A hip belt holds a child back into the pelvic support of a walking exoskeleton. This part lies between the belt and the child's lower belly.

Requirements:
- The belt is 25 mm wide and 1 mm thick. In use it runs straight for 70 mm across the front, then bends round each side through about 50 degrees at a 70 mm radius, and goes on straight for some 60 mm to its slots.
- The child may lean into it with up to 250 N. The load should be spread over at least twice the belt's width.
- No hard edge or corner may press into the child when sitting.
- It stays on the belt when the belt is opened.
- It is worn over thin clothing, for an hour at a time, with sweat and daily wiping.
- Five a year.

Leather suits a pad that must bend with the belt, spread its pull and stand wiping. At 3 mm it is stiff enough to carry load past the belt's edges, yet can be sewn straight to the webbing.

The pad is 54 mm wide, so it reaches 14.5 mm beyond the belt above and below. Its rounded edges take 1.5 mm each and leave 51 mm flat, where twice the belt's width is 50 mm. A 52 mm pad would leave only 49 mm. Seen from the front it spans about 200 mm, but a taut belt presses only where it bends. The two rounds, 66.5 mm in radius at the child's side, take up 2 × 66.5 × sin 50°, about 102 mm of that. 250 N then presses with 250 / (102 × 51), about 48 kPa, half of what the bare belt would give.

It follows the straight front and both rounds, and runs on for 22 mm at each end, about 233 mm in all. That covers the belly and leaves the belt free near its slots. The corners have a 20 mm radius, so none digs in when the child sits. A square edge in 3 mm leather would still be hard enough to mark the belly through thin clothing. So the edge on the child's side is rounded to a radius of 1.5 mm all the way round, and burnished.

The blank is cut flat from hide and shaped over a form to the belt's curve, so it doesn't pucker when sewn on.

The model, in FreeCAD:

```python
"""Belt pad."""

import math
import FreeCAD as App
import Part
from FreeCAD import Vector

PELVIC_T = 5
PELVIC_Y = 135
BELT_FRONT = -122
BELT_REACH = 41  # the belt's slots lie ahead of the hip drives, where a finger can turn its end
WEB_T = 1
LEATHER_T = 3
PAD_EDGE = 1.5  # radius of the edge on the child's side, which is burnished

BELT_RADIUS = 70
PAD_WIDTH = 54
PAD_CORNER = 20
PAD_LEAD = 22  # straight length beyond each bend

# The bend's centre on the +y side, and the circle that leads the belt into its loop
x, y = BELT_FRONT + BELT_RADIUS, 35
turn, lead = (PELVIC_T + WEB_T) / 2, 5
entry_x = -BELT_REACH - lead
entry_y = PELVIC_Y - PELVIC_T / 2 - turn - lead

# Heading of the belt between the two circles
heading = math.atan2(entry_y - y, entry_x - x) - math.asin(
    (BELT_RADIUS - lead) / math.hypot(entry_x - x, entry_y - y))
way = Vector(math.cos(heading), math.sin(heading), 0)

# The pad lines the inside of the belt
outer = BELT_RADIUS - WEB_T / 2
inner = outer - LEATHER_T


def side_points(radius):
    """Start, middle and end of the bend on the +y side, and the tip of the straight after it."""
    centre = Vector(x, y, -PAD_WIDTH / 2)
    end_angle = heading + math.pi / 2
    start, middle, end = [centre + Vector(math.cos(a), math.sin(a), 0) * radius
                          for a in (math.pi, (math.pi + end_angle) / 2, end_angle)]
    return [start, middle, end, end + way * PAD_LEAD]


def mirrored(points):
    return [Vector(p.x, -p.y, p.z) for p in points]


def side_edges(radius):
    """One side of the pad's section, from the tip at -y to the tip at +y."""
    right = side_points(radius)
    left = mirrored(right)
    return [
        Part.LineSegment(left[3], left[2]).toShape(),
        Part.Arc(left[2], left[1], left[0]).toShape(),
        Part.LineSegment(left[0], right[0]).toShape(),
        Part.Arc(right[0], right[1], right[2]).toShape(),
        Part.LineSegment(right[2], right[3]).toShape(),
    ]


outer_tip, inner_tip = side_points(outer)[3], side_points(inner)[3]
right_end = Part.LineSegment(outer_tip, inner_tip).toShape()
left_end = Part.LineSegment(*mirrored([inner_tip, outer_tip])).toShape()

section = Part.Face(Part.Wire(side_edges(outer) + [right_end] + side_edges(inner)[::-1] + [left_end]))
pad = section.extrude(Vector(0, 0, PAD_WIDTH))

# Only the edges across the four corners are as short as the leather is thick
corners = [e for e in pad.Edges if abs(e.Length - LEATHER_T) < 0.01]
pad = pad.makeFillet(PAD_CORNER, corners)

# The round corners join the edges smoothly, so the rounding runs on from the front all the way round
front = [e for e in pad.Edges
         if abs(e.CenterOfMass.x - (x - inner)) < 0.01
         and abs(e.CenterOfMass.y) < 0.01
         and abs(abs(e.CenterOfMass.z) - PAD_WIDTH / 2) < 0.01]
pad = pad.makeFillet(PAD_EDGE, front)

result = pad
Part.show(result)
```
